A pen plotter's drive belt ends in a small clamp block on the outside of one foot. This piece covers the block and keeps the belt from climbing out of it.

Heights are from the table, widths from the guide rail's centre line, depths outward from the foot's flat outer face.

- The foot is 60 mm high. It ends 40 mm to one side; beyond 30 mm to the other its top slopes down at 4 in 15. Two M3 screws pass through it at 18.5 mm either side, 27 mm high.
- The clamp block reaches 4.6 mm out and 58.4 mm high. It is 22 mm long and may sit 2 mm to either side of centre. Its belt slot opens upward.
- The belt comes round the foot 28.7 mm from the centre and should be covered too.
- The carriage passes 66 mm above the table.
- Loads are slight; indoor use; 25 a year.

The cover must clear the clamp block and still reach over its slot. I print it in PLA, lying on its outer face with the bosses up and supports in the counterbores.

The plate is 72 x 56 x 4 mm, wide enough to hide the belt's turn at 28.7 mm. Two 11 mm bosses hold it 5 mm off the foot, 0.4 mm clear of the block. The screws run through the bosses, with their heads sunk in the outer face.

Along the top edge a ledge 26 mm long reaches back toward the foot. Its underside is at 58.6 mm, 0.2 mm above the block, so the belt can't rise out. The length covers the block at both ends of its adjustment. Four 2.5 mm holes follow the Arduino Uno's pattern; this job doesn't use them.

CAD program (build123d, mm):

```python
"""Outer plate. Stands off the long foot and covers the belt anchor; it is drilled for an Arduino Uno."""

from build123d import *

M3_CLEAR = 3.4
M3_SINK_D, M3_SINK = 6.2, 3.6
LEAD_IN = 0.4
BELT_PITCH = 2
BELT_W = 6
FOOT_H = 60
OUTER_W, OUTER_H, OUTER_T, OUTER_R, OUTER_GAP, OUTER_BOSS = 72, 56, 4, 3, 5, 11
UNO_CORNER, UNO_HOLE = (33, 58.5), 2.5
UNO_HOLES = [(14, 2.5), (15.3, 50.7), (66.1, 7.6), (66.1, 35.5)]  # Arduino Uno
BOLT_X = 18.5
BOLT_LOW = 27
X_BELT_Z = 55
ANCHOR_TEETH = 11
KEEPER_PLAY = 0.2
TENSION = 2
X_KEEPER_W, X_KEEPER_Z = ANCHOR_TEETH * BELT_PITCH + 2 * TENSION, X_BELT_Z + BELT_W / 2 + LEAD_IN + KEEPER_PLAY  # shuts the anchor's slot
UP = (0, 0, 1)
FRONT = (0, -1, 0)
BACK = (0, 1, 0)
RIGHT = (1, 0, 0)
SIDES = (-1, 1)
HANGING = (Align.CENTER, Align.CENTER, Align.MAX)


def elevation(y):
    """Sketch plane in x and z; it extrudes toward -y."""
    return Plane.XZ.offset(-y)


def place(point, way=UP, along=None):
    """A place at the point with its z along way."""
    return Plane(point, x_dir=along or (BACK if way[0] else RIGHT), z_dir=way).location


def places(points, way=UP):
    return [place(point, way) for point in points]


def rectangle(u0, u1, v0, v1, r=0, mode=Mode.ADD):
    """A rectangle by its edges, in the open sketch."""
    with Locations(((u0 + u1) / 2, (v0 + v1) / 2)):
        RectangleRounded(abs(u1 - u0), abs(v1 - v0), r, mode=mode) if r else Rectangle(abs(u1 - u0), abs(v1 - v0), mode=mode)


def bore(d, depth, lead=0):
    """A hole into the face at each open location, with a lead-in chamfer."""
    Cylinder(d / 2, depth, align=HANGING, mode=Mode.SUBTRACT)
    if lead:
        Cone(d / 2, d / 2 + lead, lead, align=HANGING, mode=Mode.SUBTRACT)


def sunk_hole(depth, sink=M3_SINK):
    """Clearance hole and counterbore for an M3 socket screw."""
    bore(M3_CLEAR, depth)
    bore(M3_SINK_D, sink)


bolts = [(s * BOLT_X, BOLT_LOW) for s in SIDES]
with BuildPart() as part:
    with BuildSketch(elevation(-OUTER_GAP)):
        rectangle(-OUTER_W / 2, OUTER_W / 2, FOOT_H - OUTER_H, FOOT_H, OUTER_R)
        with Locations([(UNO_CORNER[0] - u, UNO_CORNER[1] - v) for u, v in UNO_HOLES]):
            Circle(UNO_HOLE / 2, mode=Mode.SUBTRACT)
    extrude(amount=OUTER_T)
    with BuildSketch(elevation(0)):
        with Locations(bolts):
            Circle(OUTER_BOSS / 2)
    extrude(amount=OUTER_GAP)
    with BuildSketch(elevation(-KEEPER_PLAY)):
        rectangle(-X_KEEPER_W / 2, X_KEEPER_W / 2, X_KEEPER_Z, FOOT_H)
    extrude(amount=OUTER_GAP - KEEPER_PLAY)
    with Locations(places([(x, -OUTER_GAP - OUTER_T, z) for x, z in bolts], FRONT)):
        sunk_hole(OUTER_GAP + OUTER_T)

result = part.part
```
